An M16 tie rod holds down a block of foam through eight disc springs, stacked in series on a flat washer with a 17.5 mm hole. The guide keeps the springs centred on the rod and passes the force of the nut, 24 mm across flats, to the inner rim of the top spring. Each spring is 36 mm in the bore, 71 outside and 4 thick. Above the washer the stack stands 35.2 mm high on deck, under 20 kN, and 39.9 mm at 3,000 m, where the foam has shrunk. The springs must never be pressed flat. It all stands in sea water. There are 48 a year.

A flanged sleeve does both jobs. Its pilot is 35.5 across, 0.25 mm clear of the springs all round, and its bore of 17.5 slides over the rod.

The flange is 48 across, so it covers the top spring's inner rim by 6 mm. At 6 mm thick it carries the 20 kN with 20,000/(π × 35.5 × 6) = 30 N/mm² in shear.

The pilot's length is the useful trick. It reaches down 33.2 mm, 2 mm short of the washer on deck. If someone overtightens the nut, the sleeve lands on the washer while the springs still have 1.2 mm left before they are flat at 32. At depth the stack grows and the sleeve hangs higher. It then leaves the lowest spring, which the load holds in place on the washer.

It is turned from 316 bar in one piece and passivated, with a small chamfer that leads it into the stack. The chamfer catches a spring that is up to 0.75 mm out of line. Before the nut is tightened the stack is 8 × 5.6 = 44.8 mm high, and the sleeve ends 11.6 mm above the washer, short of the two lowest springs. A thin tube slipped round the springs must keep them in line until the nut is down, or the sleeve lands on a rim. The tube is then drawn off.

The model, in build123d:

```python
"""Spring guide. z = 0 is the flange's underside, where the top spring bears: 35.2 above the washer on deck."""

import math
from build123d import *

WASHER = 6
DISC = (36, 71, 4)
DISCS = 8
DISC_FITTED = 4.4
CLEAR = {3: 3.4, 4: 4.5, 5: 5.5, 6: 6.6, 8: 9, 10: 11, 12: 13.5, 16: 17.5}


def outline(*corners):
    """A face through corners (x, y), or (x, y, r) where the corner is rounded."""
    points, runs = [Vector(*c[:2]) for c in corners], []
    for k, (corner, here) in enumerate(zip(corners, points)):
        back, on = (points[k - 1] - here).normalized(), (points[(k + 1) % len(points)] - here).normalized()
        r, half = (*corner, 0)[2], math.radians(back.get_angle(on)) / 2
        runs.append([here + back * r / math.tan(half), here + (back + on).normalized() * (r / math.sin(half) - r), here + on * r / math.tan(half)] if r else [here])
    return closed(runs)


def closed(runs):
    """Corners and three-point arcs, joined by straight lines."""
    edges = []
    for run, after in zip(runs, runs[1:] + runs[:1]):
        if len(run) == 3:
            edges.append(Edge.make_three_point_arc(*run))
        if (run[-1] - after[0]).length > 1e-6:
            edges.append(Edge.make_line(run[-1], after[0]))
    face = Face(Wire(edges))
    return face if face.normal_at().Z > 0 else -face


def turned(*corners):
    """Revolves a half section of (radius, z) corners about z."""
    revolve(Plane.XZ * outline(*corners), Axis.Z)


bore, pilot, end = CLEAR[16] / 2, DISC[0] / 2 - 0.25, 2 - DISCS * DISC_FITTED
with BuildPart() as guide:
    turned((bore, end), (pilot - 0.5, end), (pilot, end + 0.5), (pilot, 0), (24, 0), (24, WASHER), (bore, WASHER))

result = guide.part
```
